- A surface grinding machine needs a plate on its front that shows its name to people in the aisle.
- It goes on the bed's upper front face: flat, vertical, painted cast iron. The bed has no holes there.
- The free area is about 580 wide and 300 high (mm), between an enclosure bracket on the left and a control box on the right.
- It carries only its own weight.
- Coolant splashes, way oil and cleaning rags reach it, and so do knocks from passing trolleys.
- 60 are needed a year.

The bed offers no holes, so the plate is bonded by its flat back. It measures 270 × 88 × 10 mm and weighs about 0.54 kg. Its 5.3 N hang on about 23,700 mm² of adhesive, which is next to nothing.

I mill it from 6061 aluminium plate. At 60 a year that needs no pattern or die, and aluminium does not rust where a knock breaks the paint.

The front has a field of 254 × 72, sunk 2 deep, for the lettering. The rim round it is 8 wide and stands 2 proud, so a trolley that scrapes along the bed meets the rim before the letters. Under the field 8 mm of metal remain, and 7.5 under the letters, so the plate stays flat on its adhesive. The field's corners have a radius of 4, which an 8 mm cutter leaves by itself. The outer corners have the same radius. The plate is painted.

A blank field would tell people in the aisle nothing, so the name is milled into the field along with it, 0.5 deep with a 3 mm cutter. The brief gives no name beyond the machine's kind, so the plate reads SURFACE GRINDER, one word above the other. Once the plate is painted, and before it is bonded on, the letters are filled with a contrasting two-component paint, which stands up to coolant and oil. A screen would not print here, because the rim holds it off the field. Letters 25 high read from about 5 m, and two lines of them fit into the field's 72, 8 apart and 7 from the rim. At about 24 for each capital, its 254 hold ten in a line; a longer name needs smaller letters.

CAD program (FreeCAD, mm):

```python
"""Name plate."""

import FreeCAD as App
import Part
from FreeCAD import Vector

NAME_PLATE_HEIGHT, NAME_PLATE_FIELD = 10, 8
NAME, LETTER_FLOOR, LETTER_CUTTER = ("SURFACE", "GRINDER"), 7.5, 3
LETTER_WIDTH, LETTER_HEIGHT = 15, 22  # of the cutter's paths; the letters come out 3 larger, 18 x 25
LETTER_PITCH, LINE_PITCH = 24, 33
LETTERS = {  # the cutter's paths (x, z) from each letter's lower left
    "A": [[(0, 0), (0, 18), (4, 22), (11, 22), (15, 18), (15, 0)], [(1, 11), (14, 11)]],
    "C": [[(15, 18), (11, 22), (4, 22), (0, 18), (0, 4), (4, 0), (11, 0), (15, 4)]],
    "D": [[(0, 0), (0, 22), (11, 22), (15, 18), (15, 4), (11, 0), (0, 0)]],
    "E": [[(15, 22), (0, 22), (0, 0), (15, 0)], [(1, 11), (11, 11)]],
    "F": [[(15, 22), (0, 22), (0, 0)], [(1, 11), (11, 11)]],
    "G": [[(15, 18), (11, 22), (4, 22), (0, 18), (0, 4), (4, 0), (11, 0), (15, 4), (15, 11), (9, 11)]],
    "I": [[(7.5, 0), (7.5, 22)]],
    "N": [[(0, 0), (0, 22), (15, 0), (15, 22)]],
    "R": [[(0, 0), (0, 22), (11, 22), (15, 18), (15, 15), (11, 11), (1, 11)], [(8, 10), (15, 0)]],
    "S": [[(15, 18), (11, 22), (4, 22), (0, 18), (0, 15), (4, 11), (11, 11), (15, 7), (15, 4), (11, 0), (4, 0), (0, 4)]],
    "U": [[(0, 22), (0, 4), (4, 0), (11, 0), (15, 4), (15, 22)]],
}


def oblong(u0, u1, v0, v1, radius, start, end):
    """A block over x, z from y = start to end, its edges along Y rounded."""
    block = Part.makeBox(u1 - u0, end - start, v1 - v0, Vector(u0, start, v0))
    corners = [e for e in block.Edges if e.BoundBox.YLength > (end - start) / 2]
    return block.makeFillet(radius, corners)


def milled(path, x, z):
    """What the cutter takes along a letter's path, the letter's lower left being at x, z."""
    radius, depth = LETTER_CUTTER / 2, Vector(0, NAME_PLATE_HEIGHT - LETTER_FLOOR, 0)
    points = {p: Vector(x + p[0], -NAME_PLATE_HEIGHT, z + p[1]) for p in path}
    cuts = [Part.makeCylinder(radius, depth.y, p, depth) for p in points.values()]
    for a, b in [(points[p], points[q]) for p, q in zip(path, path[1:])]:
        side = Vector(a.z - b.z, 0, b.x - a.x).normalize() * radius
        cuts.append(Part.Face(Part.makePolygon([a + side, b + side, b - side, a - side, a + side])).extrude(depth))
    return cuts


plate = oblong(-135, 135, -44, 44, 4, -NAME_PLATE_HEIGHT, 0)
field = oblong(-127, 127, -36, 36, 4, -NAME_PLATE_HEIGHT, -NAME_PLATE_FIELD)

letters = []
for row, line in enumerate(NAME):
    for k, letter in enumerate(line):
        x = LETTER_PITCH * (k - (len(line) - 1) / 2) - LETTER_WIDTH / 2
        z = LINE_PITCH * (0.5 - row) - LETTER_HEIGHT / 2
        for path in LETTERS[letter]:
            letters += milled(path, x, z)

result = plate.cut(field).cut(letters).removeSplitter()
Part.show(result)
```
